- Inside a robot's hull, a support on each side wall carries the electronics tray, a chain guard and a chain adjuster.
- Datum: the wall's inner face, the support's top surface, and x from the hull's middle.
- Tray: M4 posts at x -215, 70 and 215, 33 mm from the wall. The loaded tray weighs about 3 kg on two supports; at 3 g that is 45 N each.
- Chain guard: M4 at x -20 and 45, 33 mm from the wall.
- Cable clips: M4 at x -195 and 88, 32 mm from the wall.
- Adjuster: an M6 screw hangs by its head at x -69, 17 mm from the wall, and pulls up to 100 N while the chain is set.
- The chain idler's steel bracket is welded to the wall and to the support's underside, from x -101 to -51 and out to 33 mm from the wall.
- A moving chain, centred on x -82, comes to 37 mm from the wall. At its highest it rises past this level over up to 45 mm to either side.
- The wall is 2 mm steel, 530 mm long. Damp air, chain oil.
- 400 a year.

Seven M4 threads and a hanging screw lie in one level plane along a wall, so a plain angle does the job. I fold it from 2 mm S235, which can be welded to the steel wall and coated with it.

It is 460 mm long, takes in the outermost posts at ±215, and reaches 41 mm from the wall. That leaves about 5 mm of metal beyond the 5.4 mm holes for the clinch nuts. The other leg is 16 mm high and turns up along the wall, which leaves the underside free.

The chain would strike the edge when its idler is high. A notch 96 mm long and 8 mm deep sets the edge back to 33 mm from the wall there, 4 mm clear of the chain. The notch's corners are rounded at 5 mm.

The adjuster's screw passes through a 6.6 mm hole. At 45 N the tray hardly loads the sheet.

CAD program (FreeCAD, mm):

```python
"""Ledge. Carries a chain guard, the jack screw and the electronics tray. Origin: its top, on the wall; it reaches toward +y."""

import math

import FreeCAD as App
import Part
from FreeCAD import Vector

SHEET, SHEET_R = 2, 2
HULL_W = 382
WALL_OUT = HULL_W / 2
CLEAR = {3: 3.4, 4: 4.5, 5: 5.5, 6: 6.6, 8: 9}  # clearance holes
CLINCH = {4: (5.4, 7.9, 2), 5: (6.4, 8.7, 2), 6: (8.7, 11, 4)}  # shank, body, height
IDLER_X = -82
LUG_OUT = 156
JACK_X = 13
JACK_OUT = 172
LEDGE_L = 460
LEDGE_IN = 148
LEDGE_H = 16
LEDGE_NOTCH = 96
GUARD_SCREW_X = (-20, 45)
POST_X = (-215, 70, 215)
POST_OUT = 156
CLIP_SCREW_Y = 157
LEDGE_CLIP_X = (-195, 88)


def folded(depth, top, t=SHEET, r=SHEET_R):
    """The section of the bent sheet, at the ledge's low x end: up the wall to top, and out to depth."""
    def at(y, z):
        return Vector(-LEDGE_L / 2, y, z)

    def bend(radius):
        """A point halfway round the bend."""
        d = radius * math.sqrt(0.5)
        return at(t + r - d, r - d)

    edges = [
        Part.LineSegment(at(0, top), at(0, r)),
        Part.Arc(at(0, r), bend(r + t), at(t + r, -t)),
        Part.LineSegment(at(t + r, -t), at(depth, -t)),
        Part.LineSegment(at(depth, -t), at(depth, 0)),
        Part.LineSegment(at(depth, 0), at(t + r, 0)),
        Part.Arc(at(t + r, 0), bend(r), at(t, r)),
        Part.LineSegment(at(t, r), at(t, top)),
        Part.LineSegment(at(t, top), at(0, top)),
    ]
    return Part.Face(Part.Wire([e.toShape() for e in edges]))


LEDGE_NUTS = [(x, -POST_OUT) for x in POST_X + GUARD_SCREW_X] + [(x, -CLIP_SCREW_Y) for x in LEDGE_CLIP_X]

wall = WALL_OUT - SHEET
ledge = folded(wall - LEDGE_IN, LEDGE_H - SHEET).extrude(Vector(LEDGE_L, 0, 0))

cuts = [Part.makeCylinder(CLINCH[4][0] / 2, SHEET, Vector(x, wall + y, -SHEET)) for x, y in LEDGE_NUTS]
cuts.append(Part.makeCylinder(CLEAR[6] / 2, SHEET, Vector(IDLER_X + JACK_X, wall - JACK_OUT, -SHEET)))

# lets the chain pass when the idler is high
notch = Part.makeBox(LEDGE_NOTCH, 2 * (LUG_OUT - LEDGE_IN), SHEET,
                     Vector(IDLER_X - LEDGE_NOTCH / 2, wall - LUG_OUT, -SHEET))
upright = [e for e in notch.Edges if e.BoundBox.ZLength > SHEET / 2]
cuts.append(notch.makeFillet(5, upright))

result = ledge.cut(cuts)
Part.show(result)
```
